Two cross-members carry the fuel tanks on both sides of an unmanned helicopter. Distances are from the aircraft's centre plane.

- Each passes through 20.3 mm square openings in two upright plates, at 82 to 84 mm on each side.
- Tanks rest on its top face. Their blind M6 threads are at 155 and 235 mm on each side, 12 mm deep, and open downward.
- A 1.5 mm tray lies on top between the plates. At 68 mm on each side an M6 screw comes down through the tray and draws up a 12 mm round hanger from below. It pulls down with up to 500 N, or pushes up with up to 200 N when the load under it is one-sided.
- Load at each end: 150 N down, midway between the two tank screws, with manoeuvres included.
- The tanks reach out to 265 mm; nothing may stick out beyond them.
- Outdoor use with fuel splashes.
- Quantity: 80 a year.

The openings call for a 20 mm square bar; a tube saves weight. I take 6061-T6 tube with a 1.5 mm wall, sawn to 496 mm, which stays 17 mm inside the tanks on each side.

Every fixing uses the same pair of holes: 6.6 mm in the upper wall and 12.5 mm in the lower. Tank screws go in from below, head and all, and clamp only the upper wall. The 12 mm hangers pass through the same large hole and seat under that wall. No screw squeezes the tube flat.

A tank bends the bar with 150 N x 112 mm = 16.8 N m. The weakest section is at the hanger holes, where about 350 mm³ of section modulus remains. That gives 48 MPa against a yield of 240. A hanger that pushes up, 15 mm from the plate, adds at most 200 N x 15 mm = 3 N m, which makes 57 MPa.

Beyond the last hole 6.75 mm of wall is left. Holes and ends are deburred. 6061 stands rain and fuel without a coating.

The model, in build123d:

```python
"""Tank bearer."""

from build123d import *

SIDES = (1, -1)
CLEAR = {3: 3.4, 4: 4.5, 5: 5.5, 6: 6.6, 8: 9, 10: 11}
TANK_INSERT_X = (155, 235)
BEARER = (20, 1.5)
BEARER_HALF = 248
HANGER_X = 68
HANGER_D = 12
TUBE_CORNER = 0.5
UP = (0, 0, 1)
DOWN = (0, 0, -1)


def at(point, z=UP, x=None):
    return Plane(point, x_dir=x, z_dir=z).location


def revolved(points, mode=Mode.ADD):
    """A half section (radius, z), turned about Z."""
    with BuildSketch(Plane.XZ) as section:
        Polygon(*points, align=None)
    return revolve(section.sketch, Axis.Z, mode=mode)


def sunk(points, way, section):
    tool = revolved(section, Mode.PRIVATE)
    with Locations(*[at(p, way) for p in points]):
        add(tool, mode=Mode.SUBTRACT)


def drilled(points, way, d, depth, lead=0):
    """Holes from these points, with a lead-in chamfer if they take a fit."""
    sunk(points, way, [(0, 0), *[(d / 2 + lead, 0)] * bool(lead), (d / 2, lead), (d / 2, depth), (0, depth)])


def bearer_holes():
    return [(s * x, CLEAR[6], HANGER_D + 0.5) for s in SIDES for x in (HANGER_X, *TANK_INSERT_X)]


def square_tube(size, wall, half, holes):
    """Holes: place, size in the upper wall, size in the lower one. The larger lets a head or hanger through."""
    with BuildPart() as tube:
        with BuildSketch(Plane.YZ):
            RectangleRounded(size, size, TUBE_CORNER)
            Rectangle(size - 2 * wall, size - 2 * wall, mode=Mode.SUBTRACT)
        extrude(amount=half, both=True)
        for x, upper, lower in holes:
            drilled([(x, 0, 0)], UP, upper, size)
            drilled([(x, 0, 0)], DOWN, lower, size)
    return tube.part


result = square_tube(*BEARER, BEARER_HALF, bearer_holes())
```
